We need a springy seat under each motor of a small quadcopter, to keep the can pressed up against a lip at its top. Take the middle of the cup's floor as datum. The can is 7 mm across, and its lower end is 2.2 mm above the floor when its top touches the lip. That end is hollow, 6 mm across and 0.4 mm deep, inside a rim 0.5 mm wide. The cup is 6.9 mm across at the floor. Three air outlets go through the floor at 60, 180 and 300 degrees, each 4.2 mm wide and starting 2.9 mm from the axis. Three ledges stand in it at 0, 120 and 240 degrees, each 3.2 mm wide and 2 mm high, with their inner faces 3.0 mm from the axis; they catch the can if it is pushed down 0.2 mm.

Two 0.8 mm leads come in from the 180 degree side, pass under the can and rise into it, reaching 1.3 mm beyond the axis. The motor gives off about 1.5 W in hover. Four per craft, 400,000 a year.

The pad has to push the can up all the time, next to a warm motor, and leave the leads free. Silicone keeps its spring when warm, and this flat shape is simply pressed in an open-and-shut mould.

It is 2.7 mm thick. Under the can's rim the gap is 2.2 mm, so the motor squeezes it there by 0.5 mm, a little under a fifth. Under the hollow the gap is 2.6 mm and the squeeze only 0.1 mm. When the can moves down 0.2 mm to the ledges, the squeeze grows to 0.7 mm and 0.3 mm and pushes it back.

The rim meets the pad only in two strips 0.4 mm wide, at 60 and 300 degrees, and most of each hangs over an air outlet, so the push is much softer than under a flat-ended can. It is still enough for a motor of 3.5 g, which weighs 0.034 N: the 12.4 mm² under the hollow alone, in silicone of about 2 MPa, give 12.4 x 2 x 0.1 / 2.7 = 0.9 N. A can 0.1 mm short loses that part, and only the strips push. About 1 mm² of them stands on the floor, and squeezed by 0.4 mm it still gives 1 x 2 x 0.4 / 2.7 = 0.3 N.

In plan it is a horseshoe of 3.4 mm outer radius, just inside the cup. Its slot is 3.6 mm wide and ends 1.8 mm beyond the axis, which clears the leads, and the side they come from is open. Three flats, 2.9 mm from the axis, pass the ledges with 0.1 mm to spare and keep the pad from turning across the leads.

CAD program (FreeCAD, mm):

```python
"""Motor pad. A rubber horseshoe, open toward the leads and flat at the cup's ledges, which the motor's rim squeezes by 0.5."""

import FreeCAD as App
import Part
from FreeCAD import Vector

FLAT_WALL = 1.05
PLAY = 0.2  # between mouldings that slide or nest
COLLAR_TOP = 13
CUP_Z = -11.4
FLOOR = 1.15  # level walls of the lower shell
CUP_FLOOR = CUP_Z + FLOOR
MOTOR_D = 7
MOTOR_L = 20
MOTOR_Z = COLLAR_TOP - FLAT_WALL
MOTOR_SEAT_R = 3

height = MOTOR_Z - MOTOR_L - CUP_FLOOR + 0.5
pad = Part.makeCylinder(MOTOR_D / 2 - 0.1, height)

# Round-ended slot, open toward the leads
slot_r = 3.6 / 2
arc = Part.Arc(Vector(0, -slot_r, 0), Vector(slot_r, 0, 0), Vector(0, slot_r, 0)).toShape()
sides = Part.makePolygon([
    Vector(0, slot_r, 0),
    Vector(-3, slot_r, 0),
    Vector(-3, -slot_r, 0),
    Vector(0, -slot_r, 0),
])
slot = Part.Face(Part.Wire([arc] + sides.Edges)).extrude(Vector(0, 0, height))
pad = pad.cut(slot)

pad = pad.cut(Part.makeBox(3.4, MOTOR_D, height, Vector(-MOTOR_D / 2 - 3.4 / 2, -MOTOR_D / 2, 0)))

# Flats at the ledges
flat = MOTOR_D - 2 * MOTOR_SEAT_R + PLAY
ledge = Part.makeBox(flat, MOTOR_D, height, Vector(MOTOR_D / 2 - flat / 2, -MOTOR_D / 2, 0))
for angle in (0, 120, 240):
    pad = pad.cut(ledge.rotated(Vector(0, 0, 0), Vector(0, 0, 1), angle))

result = pad.removeSplitter()
Part.show(result)
```
